The sheet described here is stacked into the core of a small servo motor's rotor, which carries magnets in two rows.

- Core: two packs, each 18 mm long, one for each row.
- Magnets: eight a row, 38 degrees of arc each, inner radius 7.7 mm, bonded on. They need locating while the adhesive sets.
- The rows must stand 7.5 degrees apart to reduce cogging.
- Shaft: 9 mm knurled seat with a flat 4.1 mm from the axis. The packs are pressed on.
- Torque 0.95 N m at peak, speed up to 5000 rpm. Bore and outline must run true to each other.
- Each pack must leave the press in one piece.
- 7.2 million sheets a year, from one die if possible.

One die can serve both rows if the sheet is deliberately lopsided. The eight ribs that part the magnets are turned 3.75 degrees from symmetry about the shaft's flat. One pack goes on turned over, so its ribs lie 3.75 degrees the other way, and the rows stand 7.5 degrees apart.

The sheet is 0.5 mm M400-50A, and 36 make a pack. The core is 15.4 mm across to suit the magnets. Each rib is 0.8 mm wide and 1 mm high, in a gap of 7 degrees, or 0.94 mm at that radius. It places the magnets without wedging them.

The bore is 8.96 mm, 0.04 mm under the knurl, and its flat matches the shaft's. Pilot pins in the die keep bore and outline true to each other. Four half-sheared dimples, on a 6.1 mm radius between bore and rim, lock the sheets together. If every sheet had pegs, each pack would also lock to the next one in the die. So the sheet at the pegs' end of each pack, one in 36, has four 0.9 mm holes right through in place of its dimples: it holds its neighbour's pegs and has none of its own. The same die does this by driving its dimple punches deeper on every 36th stroke. The program draws both sheets, and gives the common one as its result.

CAD program (FreeCAD, mm):

```python
"""Rotor lamination."""

from math import cos, radians, sin
import FreeCAD as App
import Part
from FreeCAD import Vector

SHEET_T = 0.5
DIMPLE_D = 0.9
DIMPLE_H = 0.25
DIMPLE_GRIP = 0.02
POLES, ROW_SKEW = 8, 7.5
ROTOR_CORE_D, ROTOR_BORE, ROTOR_RIB_W, ROTOR_RIB_H = 15.4, 8.96, 0.8, 1
ROTOR_FLAT, ROTOR_DIMPLE_R = 4.1, 6.1  # the poles lie half the skew off the flat, and one pack goes on turned over
UP = Vector(0, 0, 1)


def polar(radius, degrees):
    return Vector(radius * cos(radians(degrees)), radius * sin(radians(degrees)), 0)


ROTOR_DIMPLES = [polar(ROTOR_DIMPLE_R, a) for a in range(45, 360, 90)]


def interlocked(sheet, dimples):
    """A lamination with half-sheared dimples: a peg above and a pit below."""
    pegs = [Part.makeCylinder((DIMPLE_D + DIMPLE_GRIP) / 2, SHEET_T + DIMPLE_H, p) for p in dimples]
    pits = [Part.makeCylinder(DIMPLE_D / 2, DIMPLE_H, p) for p in dimples]
    return sheet.multiFuse(pegs).removeSplitter().cut(pits)


def rotor_outline():
    """A round core with a rib between each pair of magnets."""
    core = Part.makeCylinder(ROTOR_CORE_D / 2, SHEET_T)
    rib = Part.makeBox(2 * ROTOR_RIB_H, ROTOR_RIB_W, SHEET_T,
                       Vector(ROTOR_CORE_D / 2 - ROTOR_RIB_H, -ROTOR_RIB_W / 2, 0))
    corners = [e for e in rib.Edges if e.BoundBox.ZLength > SHEET_T / 2]
    rib = rib.makeFillet(ROTOR_RIB_H / 4, corners)
    ribs = [rib.rotated(Vector(), UP, i * 360 / POLES) for i in range(POLES)]
    outline = core.multiFuse(ribs).removeSplitter()
    return outline.rotated(Vector(), UP, 180 / POLES + ROW_SKEW / 2)


def rotor_bore():
    bore = Part.makeCylinder(ROTOR_BORE / 2, SHEET_T)
    flat = Part.makeBox(ROTOR_BORE, ROTOR_BORE, SHEET_T, Vector(ROTOR_FLAT, -ROTOR_BORE / 2, 0))
    return bore.cut(flat)


lamination = interlocked(rotor_outline(), ROTOR_DIMPLES).cut(rotor_bore()).removeSplitter()

# the common sheet, 35 in 36
result = lamination
Part.show(result)
```
